Under the base of a cloth cutter, a sprung lower blade leans sideways against the knife. Its nose needs support from below and a stop in both directions.

Measure sideways from the knife's flat face, and heights from the table.

- At rest the lower blade's body lies 2.3 to 15.3 mm out from the face, with its underside at 1.9 mm.
- It must be free to swing 1.7 mm further out, and must stop 0.3 mm inward when the knife is removed.
- These stops have to be adjustable by a few tenths at assembly.
- The base's underside is at 6 mm. It has M2.5 threads 21.5 mm out and 7.5 mm on the other side of the face.
- The spring pushes with about 4 N. Lint collects here.
- Nothing may touch the table.

4,000 are needed a year.

One strap can carry the nose and stop it on both sides. I bend it from 1 mm DC01 sheet, 7 mm wide, as a shallow U with a flange at each end. The legs' inner faces are 15 mm apart. Set 2 and 17 mm out from the knife's face, they leave the 0.3 and 1.7 mm that the lower blade needs.

Height is the tight dimension. The strap's upper face is at 1.6 mm, 0.3 mm under the lower blade, so the blade slides freely yet can't sag far. With 1 mm of metal, 0.6 mm remains above the table. A 1.5 mm strap would leave only 0.1 mm.

The screw holes are 3.4 mm for M2.5 screws, so the whole strap can shift 0.45 mm either way to set the stops. The inside bend radii are 0.5 mm. The outer one begins 16.5 mm out, so when the nose rests on the strap, a square edge on the lower blade would meet it after 1.2 mm of swing, not 1.7 mm. I therefore ask the lower blade's designer for a 0.5 mm x 45° chamfer along its outer bottom edge, where it crosses the strap. The flat underside then ends 14.8 mm out and reaches the bend only after 1.7 mm, just as the blade's side meets the leg. The model below has only the strap. The 4 N load is small for this section, and zinc plating protects it.

CAD program (FreeCAD, mm):

```python
"""Bridge. Z = 0 is the base's underside, 6 mm above the table. Y = 0 is 7 mm out from the knife's flat face, and +Y points toward the knife."""

import FreeCAD as App
import Part
from FreeCAD import Vector

BASE_T = 3
DECK_Z = 9
UNDER_Z = DECK_Z - BASE_T
BRACKET_T = 1
BRACKET_R = 0.5
BRIDGE_SCREWS = [(0, -14.5), (0, 14.5)]
BRIDGE_LEGS, BRIDGE_HOLE = (-10.5, 5.5), 3.4  # the lower blade's two stops, set in the play of the holes
LOWER_Z = 1.9

low, (outer, inner) = LOWER_Z - UNDER_Z - 0.3 - BRACKET_T / 2, BRIDGE_LEGS
half = BRACKET_T / 2

profile = [
    (-18.5, 0),
    (outer + half, 0),
    (outer + half, low + half),
    (inner - half, low + half),
    (inner - half, 0),
    (18.5, 0),
    (18.5, -BRACKET_T),
    (inner + half, -BRACKET_T),
    (inner + half, low - half),
    (outer - half, low - half),
    (outer - half, -BRACKET_T),
    (-18.5, -BRACKET_T),
]
points = [Vector(-3.5, y, z) for y, z in profile]
result = Part.Face(Part.makePolygon(points + points[:1])).extrude(Vector(7, 0, 0))

# the bends, inside and outside
inside, outside = [], []
for edge in result.Edges:
    middle = edge.CenterOfMass
    if abs(edge.tangentAt(edge.FirstParameter).x) < 0.99 or abs(middle.y) > 18.4:
        continue
    if abs(middle.z) < 0.01 or abs(middle.z - (low - half)) < 0.01:
        outside.append(edge)
    else:
        inside.append(edge)
result = result.makeFillet(BRACKET_R + BRACKET_T, outside)

corners = [edge.CenterOfMass for edge in inside]
inside = [
    edge for edge in result.Edges
    if any(edge.CenterOfMass.distanceToPoint(corner) < 0.01 for corner in corners)
]
result = result.makeFillet(BRACKET_R, inside)

for x, y in BRIDGE_SCREWS:
    result = result.cut(Part.makeCylinder(BRIDGE_HOLE / 2, BRACKET_T + 2, Vector(x, y, -BRACKET_T - 1)))

Part.show(result)
```
